Background: a crawler's tipping engine hood has a separate panel on its right, welded to the top panel.

Coordinates: x forward from the track sprocket's axis, z from the ground; widths from the middle plane, mm.

- Upper edge: meets the top panel from width 247 at z 850 (rear) to width 222 at x 1457, z 345 (nose).
- Rear edge: 8 ahead of the cowl, whose front edge leans 2°, from x 500 at z 916 to x 509 at z 646.
- Track: its band turns round (1118, 301) at a radius of 108, inner edge at width 270, with sloping treads to radius 125. As the track wears, its tension screw moves that centre up to 25 forward. The panel must stay clear of it.
- A bonded air grille covers (1228, 627), (1315, 455), (1398, 449), (1376, 603).
- A bonded corner lamp sits ahead of it; its lead passes at (1440, 530).
- Thrown mud, vibration, knocks from branches.
- 200 a year.

The panel wraps from the flank round to the nose and has to rise over the track, so it is curved nearly everywhere. I press it from 1.2 mm DC01. Seen from the side no face hides behind another, so a stroke across the machine forms it without undercuts, about 70 mm deep.

The lower edge follows the track as an arch: high at the rear, then down in front of the idler to z 345. That curve alone clears a new track by 8 mm, but not a worn one: with the idler 25 mm further forward, it runs 9 mm inside the band's radius near x 1210, and the panel would touch the band's inner edge. So the edge is cut back there to a radius of 120 mm round (1143, 301), which takes off up to 21 mm and leaves 7 mm of room. A bevel above that edge and a stepped crease along the flank stiffen what would otherwise be a large, slack sheet that drums.

The air opening is cut 9 mm inside the grille's outline, with rounded corners. That leaves a land all round for the adhesive. A single 14 mm hole passes the lamp's lead and is covered by the lamp.

The upper edge is trimmed parallel to the middle plane, so it butts squarely against the top panel for welding.

The model, in FreeCAD:

```python
"""Right hood side."""

import FreeCAD as App
import Part
from FreeCAD import Vector

SKIN = 1.2
SEAM_X, CROWN_Z, COWL_RAKE, SEAM_GAP = 500, 916, 2, 8
NOSE_Z = 345
HOOD_LINES = {
    "arch": [(517, 279, 646), (690, 279, 630), (860, 279, 600), (1005, 277, 563), (1078, 275, 538), (1112, 274, 505), (1140, 273, 462), (1168, 271, 422), (1196, 269, 388), (1228, 267, 362), (1270, 263, 345)],
    "bevel": [(517, 282, 668), (690, 288, 666), (860, 289, 637), (1015, 287, 601), (1108, 285, 570), (1155, 283, 530), (1185, 281, 485), (1212, 279, 443), (1240, 276, 405), (1268, 271, 372), (1304, 264, 345)],
    "swage": [(517, 282, 755), (690, 286, 740), (860, 288, 714), (1022, 287, 688), (1120, 280, 708), (1228, 271, 696), (1306, 264, 646), (1350, 262, 573), (1368, 261, 490), (1368, 259, 410), (1360, 256, 345)],
    "scoop": [(517, 282, 775), (690, 280, 758), (860, 278, 733), (1024, 277, 707), (1122, 275, 726), (1238, 268, 712), (1322, 260, 659), (1368, 258, 580), (1386, 257, 492), (1386, 255, 410), (1377, 253, 345)],
    "shoulder": [(517, 277, 814), (690, 275, 805), (860, 273, 791), (1030, 270, 774), (1135, 267, 762), (1265, 260, 742), (1356, 251, 690), (1406, 249, 598), (1430, 247, 500), (1426, 246, 413), (1408, 246, 345)],
    "seam": [(517, 247, 850), (690, 247, 840), (860, 246, 826), (1035, 243, 808), (1148, 240, 794), (1290, 232, 770), (1398, 222, 725), (1456, 222, 615), (1484, 222, 508), (1478, 222, 416), (1457, 222, 345)],
}
COWL_AT = App.Placement(Vector(SEAM_X, 0, CROWN_Z), App.Rotation(Vector(0, 1, 0), -COWL_RAKE))
SEAM_PLANE = (COWL_AT.multVec(Vector(SEAM_GAP, 0, 0)), COWL_AT.Rotation.multVec(Vector(1, 0, 0)))  # origin and normal
VENT = [(1228, 627), (1315, 455), (1398, 449), (1376, 603)]
CORNER_LAMP_LEAD, LEAD_HOLE = (1440, 530), 14
WORN_IDLER, TRACK_ROOM_R = (1143, 301), 120  # the idler's centre with a worn track, and the radius that the arch keeps from it


def rod(start, way, d, length):
    return Part.makeCylinder(d / 2, length, start, way)


def spline(points, parameters):
    curve = Part.BSplineCurve()
    curve.interpolate(Points=points, Parameters=parameters)
    return curve


def station(line, t):
    """The point at t (0 to 10) of a smooth curve through a character line's stations."""
    p = [Vector(*q) for q in HOOD_LINES[line]]
    origin, normal = SEAM_PLANE
    p[0] = p[0] - normal * (p[0] - origin).dot(normal)
    p = [p[0] * 2 - p[1], *p, p[-1] * 2 - p[-2]]
    k = min(int(t), len(p) - 4)
    (a, b, c, d), u = p[k:k + 4], t - k
    return b + ((c - a) * u + (a * 2 - b * 5 + c * 4 - d) * u ** 2 + (b * 3 - a - c * 3 + d) * u ** 3) * 0.5


def blended(corners, shares):
    """Points along a row of corners, each blended over its shares of the two sides."""
    out = [corners[0]]
    for a, b, c, (before, after) in zip(corners, corners[1:], corners[2:], shares):
        start, end = b + (a - b) * before, b + (c - b) * after
        out += [(out[-1] + start) * 0.5, start, (start + b * 2 + end) * 0.25, end]
    return [*out, (out[-1] + corners[-1]) * 0.5, corners[-1]]


def hood_panel():
    """The left side of the hood, lofted between its outer face and the skin's depth under it."""
    rows = []
    for t in (k / 3 for k in range(31)):
        rows.append(blended([station(line, t) for line in HOOD_LINES], [(0.3, 0.15), (0.15, 0.33), (0.33, 0.2), (0.45, 0.6)]))
    runs = [0.0]
    for j in range(len(rows[0]) - 1):
        runs.append(runs[-1] + sum((row[j + 1] - row[j]).Length for row in rows))
    runs = [r / runs[-1] for r in runs]
    wires = []
    for i, row in enumerate(rows):
        before, after = rows[max(i - 1, 0)], rows[min(i + 1, len(rows) - 1)]
        rib = spline(row, runs)
        inward = [(after[j] - before[j]).cross(rib.getD1(run)[1]).normalize() for j, run in enumerate(runs)]
        # the welded edge is trimmed along the centre plane, the arch across it
        for j, square in ((0, Vector(0, inward[0].y, 0)), (-1, Vector(inward[-1].x, 0, inward[-1].z))):
            inward[j] = square * (1 / square.Length ** 2)
        skins = [row, [p + n * SKIN for p, n in zip(row, inward)]]
        if i in (0, len(rows) - 1):
            origin, normal = (Vector(0, 0, NOSE_Z), Vector(0, 0, 1)) if i else SEAM_PLANE
            ways = [q - p for p, q in zip(before, after)]
            skins = [[p + way * ((origin - p).dot(normal) / way.dot(normal)) for p, way in zip(skin, ways)] for skin in skins]
        wires.append([Part.Wire([spline(skin, runs).toShape()]) for skin in skins])
    faces = [Part.makeLoft(list(sections), False, False, False, 8).Faces[0] for sections in zip(*wires)]
    rims = [Part.makeRuledSurface(a, b) for a, b in zip(faces[0].Edges, faces[1].Edges)]
    panel = Part.Compound(faces + rims)
    panel.sewShape()
    return Part.makeSolid(panel.Shells[0])


def lamp_lead(hood):
    """Where the corner lamp's lead comes through the hood, and the skin's normal there."""
    x, z = CORNER_LAMP_LEAD
    line = Part.makeLine(Vector(x, 400, z), Vector(x, 0, z))
    hit = max((v.Point for v in line.common(hood).Vertexes), key=lambda p: p.y)
    face = min(hood.Faces, key=lambda f: f.distToShape(Part.Vertex(hit))[0])
    return hit, face.normalAt(*face.Surface.parameter(hit))


def side_prism(corners, r, inset):
    points = [Vector(x, 0, z) for x, z in corners]
    face = Part.Face(Part.makePolygon(points + points[:1])).makeOffset2D(-inset)
    prism = face.extrude(Vector(0, 400, 0))
    return prism.makeFillet(r - inset, [e for e in prism.Edges if e.BoundBox.YLength > 399])


def make_left_hood_side():
    hood = hood_panel()
    p, normal = lamp_lead(hood)
    side = hood.cut(side_prism(VENT, 14, 9)).cut(rod(p - normal * 5, normal, LEAD_HOLE, 10))
    return side.cut(rod(Vector(WORN_IDLER[0], 200, WORN_IDLER[1]), Vector(0, 1, 0), 2 * TRACK_ROOM_R, 200))  # room for a worn track


piece = make_left_hood_side()

result = piece.mirror(Vector(0, 0, 0), Vector(0, 1, 0))
Part.show(result)
```
